One of two posts that hold a 680 mm beam over a machine's base. Datum: the middle of the beam's end face, 470 mm above the bench; x outward, y to the rear, z up.

- Beam: M8 threads at y 4 and 25, z ±39; 6 mm dowels at y -10, z ±33. Its top is at z 50.
- Base wall, in the same plane: M8 at y ±25, z -400 and -340; dowels at y ±34, z -370.
- Two M4 end-stop studs for the sliding head: y -36, z ±18.
- The beam's front cover screws to this post with M3 at x 20, z ±15, on a face at y -45.
- Room: 91 mm between the base's side covers, 35 mm outward.
- Load: 450 N along x at beam height when the head hits its stop.
- Both ends closed by screwed caps. Earth passes through the joints.
- The other post is this one's mirror image with a few openings more, and cables run up inside it: in through a 44 x 42 mm window in the base wall, middle at y 0, z -369. Those of the beam's own motor and sensor go out into the beam's hollow, y -3 to 41, z ±32; the rest leave through that post's rear wall.
- 300 a year.

The stop's shock bends the post across its thin direction: 450 N x 340 mm down to the upper base bolts is 153 N m. A hollow 35 x 90 mm section, less its bolt and access holes, has a modulus of about 8,000 mm³ there, so it sees some 19 MPa.

At 497 mm long it suits an extrusion in 6063, sawn and then milled from both sides. The wall goes where it works: 8 mm on the inner face for dowels and bolts, 5 mm at front and rear, 4 mm outside. Two open screw ports run the full length and are tapped M3 at the ends for the caps.

M8 heads seat inside on the thick wall, and 14 mm holes in the outer wall let them and the key through. Each dowel pair gets a reamed hole and a slot that points at it.

Two windows, 44 x 42 and 36 x 50 mm, also open the inner wall. The outer corners are rounded 9 mm. Powder coat covers the outside; the seats stay bare for fit and earth.

The part in FreeCAD (millimetres):

```python
"""Right upright. A hollow extrusion. Its seats on frame and beam, and its inside, stay free of paint."""

import math
import FreeCAD as App
import Part
from FreeCAD import Vector

RIGHT = Vector(1, 0, 0)
LEFT = Vector(-1, 0, 0)
FRONT = Vector(0, -1, 0)
UP = Vector(0, 0, 1)


def both(size, about=0):
    return (about - size, about + size)


def grid(*axes):
    """Every point that the x, y and z values give; each is one number or several."""
    xs, ys, zs = (a if isinstance(a, tuple) else (a,) for a in axes)
    return [(x, y, z) for x in xs for y in ys for z in zs]


PITCH = {3: 0.5, 4: 0.7, 5: 0.8, 6: 1, 8: 1.25, 10: 1.5}
CLEAR = {3: 3.4, 4: 4.5, 5: 5.5, 6: 6.6, 8: 9, 10: 11}
DOWELS = {"Frame dowel": (6, 16, 10), "Dowel": (4, 12, 6), "Gusset dowel": (3, 10, 5.5)}
DOWEL_LEAD = 0.3
DOWEL_SLIP, DOWEL_PLAY = 0.6, 0.02  # the room of a pair's second dowel along and across its slot
PORT_GAP = 64  # degrees that an extruded screw port is open
THIN = 1.5
BASE_HALF = 340
LOOM_WINDOW = (440, 101, 44, 42)  # y, z, width, height of the way into the upright
BUFFER_PAIR = both(18)
BRIDGE = Vector(0, 440, 470)
UPRIGHT_W, UPRIGHT_HALF, UPRIGHT_WALL = 35, 45, 8
BEAM_HALF = 50
BEAM_WALL = 4
UPRIGHT_WINDOW = (36, 50, 7, (20.5, 0))
UPRIGHT_END = 5
BEAM_BOLTS, BASE_BOLTS, ACCESS_D = grid(0, (4, 25), both(39)), grid(0, both(25), (-400, -340)), 14
BEAM_DOWELS, BASE_DOWELS = grid(0, -10, both(33)), grid(0, both(34), -370)
CAP_PORTS = grid(27.5, both(37.5), 0)
X_STOP_Y = -36
X_COVER_SCREWS = grid(both(360), 0, both(15))


def oblong(w, h, r=0, about=(0, 0)):
    """Corners of a rectangle with the corner radius r."""
    return [(about[0] + u * w / 2, about[1] + v * h / 2, r) for u, v in ((-1, -1), (1, -1), (1, 1), (-1, 1))]


def prism(axis, span, corners):
    """An outline extruded over a span of X (corners are y, z) or Z (x, y). Corners with a radius are square."""
    if axis == "X":
        way, points = RIGHT, [Vector(span[0], c[0], c[1]) for c in corners]
    else:
        way, points = UP, [Vector(c[0], c[1], span[0]) for c in corners]
    bends = []
    for i, (p, corner) in enumerate(zip(points, corners)):
        r = corner[2] if len(corner) > 2 else 0
        back = (points[i - 1] - p).normalize()
        ahead = (points[(i + 1) % len(points)] - p).normalize()
        middle = p + (back + ahead) * (r * (1 - math.sqrt(0.5)))
        bends.append((r, p + back * r, middle, p + ahead * r))
    edges = []
    for i, (r, start, middle, stop) in enumerate(bends):
        edges.append(Part.LineSegment(bends[i - 1][3], start).toShape())
        if r:
            edges.append(Part.Arc(start, middle, stop).toShape())
    return Part.Face(Part.Wire(edges)).extrude(way * (span[1] - span[0]))


def drill(points, way, d, depth):
    """Holes into a face that looks along the way."""
    return [Part.makeCylinder(d / 2, depth, Vector(*p), way * -1) for p in points]


def dowel_pair(points, way, dowel, depth):
    """Through the piece that two dowels locate: a reamed hole for the first, and for the second a slot that points at it."""
    d, (first, second) = DOWELS[dowel][0], points
    along = (Vector(*second) - Vector(*first)).normalize()
    across = along.cross(way)
    r = (d + DOWEL_PLAY) / 2
    a = Vector(*second) - along * (DOWEL_SLIP / 2)
    b = Vector(*second) + along * (DOWEL_SLIP / 2)
    slot = Part.Wire([
        Part.LineSegment(a + across * r, b + across * r).toShape(),
        Part.Arc(b + across * r, b + along * r, b - across * r).toShape(),
        Part.LineSegment(b - across * r, a - across * r).toShape(),
        Part.Arc(a - across * r, a - along * r, a + across * r).toShape(),
    ])
    return drill([first], way, d, depth) + [Part.Face(slot).extrude(way * -depth)]


def screw_port(span, centre, m, toward):
    """An extruded groove at the core size, open toward an angle in the section and tapped at both ends."""
    x, y = centre
    lips = [(x + 8 * math.cos(math.radians(a)), y + 8 * math.sin(math.radians(a))) for a in both(PORT_GAP / 2, toward)]
    core, depth = m - PITCH[m], 2 * m + 2
    bores = [
        Part.makeCylinder(m / 2, depth, Vector(x, y, span[0])),
        Part.makeCylinder(core / 2, span[1] - span[0] - 2 * depth, Vector(x, y, span[0] + depth)),
        Part.makeCylinder(m / 2, depth, Vector(x, y, span[1] - depth)),
    ]
    # the seams of the bores lie in the opening
    bores = [bore.rotated(Vector(x, y, 0), UP, toward) for bore in bores]
    return [prism("Z", span, [centre, *lips])] + bores


UPRIGHT_Z = (20 + THIN - BRIDGE.z, BEAM_HALF - THIN)
UPRIGHT_OUTLINE = [(0, -UPRIGHT_HALF, 1), (UPRIGHT_W, -UPRIGHT_HALF, 9), (UPRIGHT_W, UPRIGHT_HALF, 9), (0, UPRIGHT_HALF, 1)]

end = UPRIGHT_END - UPRIGHT_HALF
room = [(UPRIGHT_WALL, end, 1), (23.5, end, 1), (23.5, -33.5, 3), (UPRIGHT_W - BEAM_WALL, -33.5, 1)]
upright = prism("Z", UPRIGHT_Z, UPRIGHT_OUTLINE)
cuts = [prism("Z", UPRIGHT_Z, room + [(x, -y, r) for x, y, r in reversed(room)])]
for (x, y, _), toward in zip(CAP_PORTS, (135, -135)):
    cuts += screw_port(UPRIGHT_Z, (x, y), 3, toward)
for pair in (BEAM_DOWELS, BASE_DOWELS):
    cuts += dowel_pair(pair, LEFT, "Frame dowel", UPRIGHT_WALL)
cuts += drill(BEAM_BOLTS + BASE_BOLTS, LEFT, CLEAR[8], UPRIGHT_WALL)
cuts += drill([(UPRIGHT_W, y, z) for _, y, z in BEAM_BOLTS + BASE_BOLTS], RIGHT, ACCESS_D, BEAM_WALL)
cuts.append(prism("X", (0, UPRIGHT_WALL), oblong(*LOOM_WINDOW[2:], 7, (0, LOOM_WINDOW[1] - BRIDGE.z))))
cuts.append(prism("X", (0, UPRIGHT_WALL), oblong(*UPRIGHT_WINDOW)))
cuts += drill(grid(0, X_STOP_Y, BUFFER_PAIR), LEFT, 4, UPRIGHT_WALL)
cuts += drill([(x - BASE_HALF, -UPRIGHT_HALF, z) for x, _, z in X_COVER_SCREWS if x > 0], FRONT, 3, UPRIGHT_END)
for tool in cuts:
    upright = upright.cut(tool)
upright = upright.removeSplitter()

# leads of the dowel holes and slots, on the seat
dowels = [Vector(*p) for p in BEAM_DOWELS + BASE_DOWELS]
leads = [
    e for e in upright.Edges
    if abs(e.CenterOfMass.x) < 1e-4 and any(e.CenterOfMass.distanceToPoint(p) < DOWELS["Frame dowel"][0] for p in dowels)
]
upright = upright.makeChamfer(DOWEL_LEAD, leads)

result = upright
Part.show(result)
```
